Inside a combat robot, a small shelf with the radio electronics hangs below a frame rail on two M6 screws. This part keeps the shelf at its height.

- The rail's flat underside is 41.6 mm above the shelf's top face.
- One M6 screw passes up through the shelf and this part into a nut in the rail.
- The shelf's ear is 24 mm wide round the screw and ends 7 mm past it, on the side away from the electronics. On that side, at one of the two screws, a welded frame plate stands 8 mm from the screw's axis.
- Shelf and electronics weigh up to 0.5 kg and hang about 40 mm to one side of the screws. Shocks reach 20 g.
- The shelf is let down for service with one hex key, so the part must come away freely.

Two are used in the one robot built each year.

A plain sleeve does this job: the screw clamps shelf, sleeve and rail into one stack, and the sleeve sets the height. It is turned from 6061-T6 bar, drilled and parted off at 41.6 mm.

The bore is 6.6 mm, so an M6 screw drops through and the sleeve comes away with it. The outside is 14 mm, which is narrower than the 24 mm ear but level with its tip, and clears the frame plate by 1 mm.

Width matters because the electronics hang to one side. At 20 g, 0.5 kg weighs 98 N and gives 3.9 N m over the two screws. Each sleeve resists its half across the edge of its end face. The outer edges have 0.5 mm chamfers, so the face is 13 mm across and tips about an edge 6.5 mm from the screw. That asks for 1.96 / 0.0065 = 302 N of screw tension. The screw also carries half of the 98 N, which makes 302 + 49 = 351 N. A tightened M6 exceeds that many times over.

The model, in build123d:

```python
"""Shelf spacer."""

from math import dist
from build123d import *

MID = 130  # height of the axles; the robot is alike above and below it
FRAME_H = 208
TUBE = 25.4
CLEAR = {4: 4.5, 5: 5.5, 6: 6.6, 8: 9, 12: 13}
GAP_Z = FRAME_H / 2 - TUBE
BOX_AT = (210.5, 94, 167)
SHELF_SPACER_D = 14
SHELF_SPACER_L = MID + GAP_Z - BOX_AT[2]


def eased(corners):
    """The points of an outline in which a corner (a, b, c) has a chamfer c."""
    points = []
    for before, corner, after in zip(corners[-1:] + corners, corners, corners[1:] + corners[:1]):
        if len(corner) == 2:
            points.append(corner)
            continue
        for other in (before, after):
            share = corner[2] / dist(corner[:2], other[:2])
            points.append(tuple(a + (b - a) * share for a, b in zip(corner[:2], other[:2])))
    return points


def outline(corners, plane=Plane.XY):
    """A sketch through these points; a corner (a, b, r) is rounded with r."""
    with BuildSketch() as sketch:
        with BuildLine():
            Polyline([corner[:2] for corner in corners], close=True)
        make_face()
        for a, b, radius in (corner for corner in corners if len(corner) == 3):
            fillet(sketch.vertices().sort_by_distance((a, b, 0))[0], radius)
    face = sketch.face()
    return plane * (face if face.normal_at().Z > 0 else -face)


def half_section(corners):
    """The sketch of a turned piece, from (radius, z) corners."""
    return outline(eased(corners), Plane.XZ)


SHELF_SPACER = [(CLEAR[6] / 2, 0), (SHELF_SPACER_D / 2, 0, 0.5), (SHELF_SPACER_D / 2, SHELF_SPACER_L, 0.5), (CLEAR[6] / 2, SHELF_SPACER_L)]

with BuildPart() as part:
    revolve(half_section(SHELF_SPACER), Axis.Z)

result = part.part
```
